The front wheel of each track on a toy robot turns with this axle between two ABS beams. From the inner face of the inner beam, that beam reaches to 7.8 mm, the wheel lies from 8.0 to 15.8 mm and the outer beam from 16.0 to 23.8 mm; both beams have round 4.9 mm holes with recesses 6.2 mm across and 0.8 mm deep at each face, and the wheel's bore grips a cross 4.7 mm over the tips with 1.8 mm arms. The axle goes in from the inner side and must not pass through, a block with a socket for a 4.8 mm stud, 1.8 mm high, should clip to its inner end, the wheel may load it with 10 N from weight and track pull, and we make 120,000 a year for dry indoor use.

I choose acetal because the axle turns dry in ABS holes. The cross section makes it turn with the wheel, and its four tips run in the 4.9 mm holes with 0.1 mm of play all round.

A 6 mm collar, 1.4 mm thick, stops the axle from going through. Half of it sits in the beam's recess with 0.1 mm of end clearance. The wheel has 0.2 mm to the outer beam, so when wheel and axle drift outward the collar meets the floor of the recess first and rubs there, acetal on ABS like the tips in their holes. The 4.8 mm stud stands on the collar's inner side. The other end passes the outer beam by 1.2 mm and is chamfered by 0.4 mm to find the wheel's bore.

Taken as a point load midway between beam centres 16 mm apart, 10 N gives 40 N mm. On a section modulus of about 7 mm³ that is under 6 MPa. The piece is moulded lying down, parted along one pair of arms.

CAD program (build123d, mm):

```python
"""Stud axle."""

from functools import cache
from build123d import *

U = 8
COLLAR = 6
AXLE = 4.7
AXLE_ARM = 1.8
STUD = 4.8
STUD_H = 1.8
STUD_BORE = 2.9
ABOVE = (Align.CENTER, Align.CENTER, Align.MIN)
CUT, KEEP = Mode.SUBTRACT, Mode.INTERSECT


@cache
def cross(grow=0.0):
    """The section of a cross axle."""
    with BuildSketch() as section:
        Rectangle(U, AXLE_ARM + grow)
        Rectangle(AXLE_ARM + grow, U)
        Circle((AXLE + grow) / 2, mode=KEEP)
    return section.sketch


@cache
def stud(hollow=False):
    with BuildPart() as knob:
        Cylinder(STUD / 2, STUD_H, align=ABOVE)
        if hollow:
            Cylinder(STUD_BORE / 2, STUD_H, align=ABOVE, mode=CUT)
    return knob.part


@cache
def axle(start, end):
    """A cross axle from x = start to end, its tips chamfered."""
    with BuildPart() as shaft:
        with BuildSketch(Plane.YZ.offset(start)):
            add(cross())
        extrude(amount=end - start)
        with BuildSketch():
            tip = AXLE / 2
            Polygon((start, 0), (end, 0), (end, tip - 0.4), (end - 0.8, tip + 0.4), (start + 0.8, tip + 0.4), (start, tip - 0.4), align=None)
        revolve(axis=Axis.X, mode=KEEP)
    return shaft.part


@cache
def make_stud_axle():
    with BuildPart() as piece:
        add(axle(-0.5, 3 * U + 1))
        Cylinder(COLLAR / 2, 1.4, rotation=(0, 90, 0))
        with Locations((-0.7, 0, 0)):
            add(stud(), rotation=(0, -90, 0))
    return piece.part


result = make_stud_axle()
```
